Please design the removable cover over the back and thumb side of a prosthetic forearm. It hides the drives and the control board, takes only knocks, and comes off for service. We make ten a year.

Datum: the wrist axis is z, y runs to the elbow, x to the back of the arm. The cover runs from about y 8 to y 148, where it overlaps the socket. Leads over the board reach x 29.5 near y 113, z −19.

Three posts take 2.2 mm tapping screws. Their axes pass through (1, 17, 26.5), (12.3, 54, 26) and (20.4, 54, 21.4), leaning 90°, 73° and 46° from x toward z. Each post ends 3.5 mm below its point. At the elbow end there is only a 4 mm blind hole, 6 mm deep: its axis starts at (2, 122.5, −3), leans 51°, and its mouth is 27 mm out. A 3 mm lead crosses under the palm-side edge at y 35.5, z 19.

The cover is a large, doubly curved skin that carries almost nothing, so I print it in PA12 powder with a 1.7 mm wall. It stands on its elbow rim in the build, so the layers run round it and no steps show on the long faces.

All three screws sit toward the wrist. At the far end a 3.7 mm peg, 5.5 mm long, enters the blind hole. It points the way the cover goes on, so one push locates that end and it needs no screw.

Under each screw a 6.6 mm pad thickens the wall from inside. The head sinks 1.9 mm below the skin and keeps 1.6 mm of nylon under it. Where the lead crosses, a 3.6 mm groove relieves the rim so that the cover doesn't pinch it. At the board the skin swells to about x 33, but the outermost lead lies near the cover's lower edge. There, at z −19, the inside of the skin is only at x 29.7, so that lead has 0.2 mm of room at most. Tape it down before the cover goes on, so that it isn't pinched.

The model, in FreeCAD:

```python
"""Forearm shell."""

import math
import FreeCAD as App
import Part
from FreeCAD import Vector

PLAY = 0.3
YOKE_END = 36
FRAME_HIGH = 16
FLANGE_AT = (2, -3)
SUPPLY_D = 3.5
LEAD_D = 3
TIE_BAR = (3.5, 2)
TIE_GAP = 2.3
LEAD_TIE = (1, 47)
FOREARM_ROWS = [(4, -20, 24, -34, 27), (28, -22, 26.5, -35, 26), (52, -23.5, 28, -36, 27), (76, -25, 30, -36.5, 29), (102, -28, 33, -37.5, 33), (130, -30, 35.5, -39, 35.5), (160, -31, 38, -41, 36)]
FOREARM_FULLNESS, FOREARM_WALL = (2.6, 2.2, 3.2, 2.3), 1.7  # quadrants, from the back over the top
SHELL_SIDE = [(8.5, 45, 0), (8.5, 22, 2), (18, 21, 3), (25, 14.5, 6), (57, 3.4, 40), (102, -20, 30), (144, -27, 12), (147.5, 5, 60), (147.5, 45, 0)]
SHELL_TOP = [(-10.5, 8, 5), (-14.6, 37, 40), (-19, 62, 40), (-18.6, 88, 40), (-12.5, 122, 60), (-4, 160, 0), (50, 160, 0), (50, 8, 0)]
SHELL_SCREWS = [((1, 17, 26.5), 90), ((12.3, 54, 26), 73), ((20.4, 54, 21.4), 46)]  # place, lean from the back
SHELL_LEAN, SHELL_PEG_Y, SHELL_PEG_D, SHELL_PEG = 51, 122.5, 4, (21.5, 27)  # the way the shell goes on, and the peg that locates its far end
SCREW_CLEAR = 2.4
SCREW_SINK_D = 4.6
BOSS_D = 6.6
SEAT_DEPTH, SEAT_THICK = 1.9, 1.6
PEG_SEAT = App.Placement(Vector(FLANGE_AT[0], SHELL_PEG_Y, FLANGE_AT[1]), App.Rotation(Vector(0, 1, 0), 90 - SHELL_LEAN))
LEAD_TIE_SEAT = Vector(*LEAD_TIE, FRAME_HIGH + TIE_GAP + TIE_BAR[1] + SUPPLY_D / 2)
LEAD_CROSSING = (Vector(-25, YOKE_END - 0.5, 16.5), Vector(LEAD_TIE[0], YOKE_END - 0.5, LEAD_TIE_SEAT.z))  # the electrode's lead passes under the forearm shell's rim


def outline(corners, z=0):
    """A face through corners (u, v, radius), at a height z."""
    points, runs = [Vector(u, v, z) for u, v, _ in corners], []
    for k, (p, (_, _, r)) in enumerate(zip(points, corners)):
        a, b = points[k - 1] - p, points[(k + 1) % len(points)] - p
        room = 0.49 * min(a.Length, b.Length)
        a.normalize()
        b.normalize()
        half, inward = a.getAngle(b) / 2, (a + b).normalize()
        r = min(r, room * math.tan(half))
        runs.append([p + a * (r / math.tan(half)), p + inward * (r / math.sin(half) - r), p + b * (r / math.tan(half))] if r > 0 else [p])
    edges = []
    for run, after in zip(runs, runs[1:] + runs[:1]):
        if len(run) > 1:
            edges.append(Part.Arc(*run).toShape())
        edges.append(Part.LineSegment(run[-1], after[0]).toShape())
    return Part.Face(Part.Wire(edges))


def prism(corners, start=-300, end=300):
    """That outline, drawn along Z."""
    return outline(corners, start).extrude(Vector(0, 0, end - start))


def rod(a, b, d):
    way = b - a
    return Part.makeCylinder(d / 2, way.Length, a, way)


def peg(seat, d, z0, z1):
    """A cylinder on a seat's own axis."""
    return Part.makeCylinder(d / 2, z1 - z0, Vector(0, 0, z0)).transformed(seat.toMatrix())


def oval(u0, u1, v0, v1, fullness, count=20):
    """Points round a section: fullness 2 is an ellipse, 4 nearly square; one number for each quadrant."""
    points = []
    for k in range(count):
        n = fullness[4 * k // count]
        c, s = math.cos(2 * math.pi * k / count), math.sin(2 * math.pi * k / count)
        r = (abs(c) ** n + abs(s) ** n) ** (-1 / n)
        points.append(((u0 + u1 + (u1 - u0) * c * r) / 2, (v0 + v1 + (v1 - v0) * s * r) / 2))
    return points


def spline(points, start, end):
    """A cubic edge that meets the points at parameters 0, 1, 2..., with these derivatives at its ends."""
    last = len(points) - 1
    poles = [points[0], points[0] + start / 3] + points[1:-1] + [points[-1] - end / 3, points[-1]]
    for _ in range(40):  # settles the inner poles, far below any tolerance
        for k in range(1, last):
            before, after = 3 if k == 1 else 2, 3 if k == last - 1 else 2
            poles[k + 1] = (points[k] * 12 - poles[k] * before - poles[k + 2] * after) / (12 - before - after)
    curve = Part.BSplineCurve()
    curve.buildFromPolesMultsKnots(poles, [4] + [1] * (last - 1) + [4], [float(k) for k in range(last + 1)], False, 3)
    return curve.toShape()


def skin(rings):
    """A smooth solid through rings of points."""
    wires = []
    for ring in rings:
        count = len(ring) // 2
        way = lambda k: ((ring[(k + 1) % len(ring)] - ring[k - 1]) * 8 - ring[(k + 2) % len(ring)] + ring[k - 2]) / 12
        wires.append(Part.Wire([spline((ring + ring[:1])[k:k + count + 1], way(k), way((k + count) % len(ring))) for k in (0, count)]))
    return Part.makeLoft(wires, True, False, False, 8)


def inset(rings, wall):
    """Rings that lie across Y, moved in by a wall measured square to the skin."""
    moved = []
    for i, ring in enumerate(rings):
        before, after, middle = rings[max(i - 1, 0)], rings[min(i + 1, len(rings) - 1)], sum(ring, Vector()) / len(ring)
        moved.append([])
        for k, p in enumerate(ring):
            at = lambda step: ring[(k + step) % len(ring)]
            normal = ((at(1) - at(-1)) * 8 - at(2) + at(-2)).cross(after[k] - before[k]).normalize()
            flat = Vector(normal.x, 0, normal.z)
            moved[-1].append(p - flat * (math.copysign(1, flat.dot(p - middle)) * wall / flat.Length ** 2))
    return moved


def limb_rings(rows, fullness):
    return [[Vector(x, y, z) for x, z in oval(*sizes, fullness)] for y, *sizes in rows]


def forearm_skin(wall=0):
    return skin(inset(limb_rings(FOREARM_ROWS, FOREARM_FULLNESS), wall))


def radial_seat(place, lean):
    """A screw's seat on the forearm's skin, its axis pointing outward."""
    return App.Placement(Vector(*place), App.Rotation(Vector(0, 1, 0), 90 - lean))


def shell_part():
    across = App.Placement(Vector(), App.Rotation(Vector(1, 1, 1), 120))  # X to Y, Y to Z, Z to X
    return prism(SHELL_SIDE).transformed(across.toMatrix()).common(prism(SHELL_TOP))


def screw_seats(screws):
    """Inner pads, and the counterbored holes through them."""
    seats = [radial_seat(*screw) for screw in screws]
    return ([peg(seat, BOSS_D, -SEAT_DEPTH - SEAT_THICK, -1) for seat in seats],
            [peg(seat, d, z, 3) for seat in seats for d, z in ((SCREW_CLEAR, -5), (SCREW_SINK_D, -SEAT_DEPTH))])


pads, holes = screw_seats(SHELL_SCREWS)
part = forearm_skin().common(shell_part())
part = part.cut(forearm_skin(FOREARM_WALL))
part = part.multiFuse(pads)
part = part.fuse(peg(PEG_SEAT, BOSS_D, SHELL_PEG[1], 50).common(forearm_skin(FOREARM_WALL / 2)))
part = part.fuse(peg(PEG_SEAT, SHELL_PEG_D - PLAY, *SHELL_PEG))
part = part.cut(rod(*LEAD_CROSSING, LEAD_D + 2 * PLAY))
for hole in holes:
    part = part.cut(hole)

result = part.removeSplitter()
Part.show(result)
```
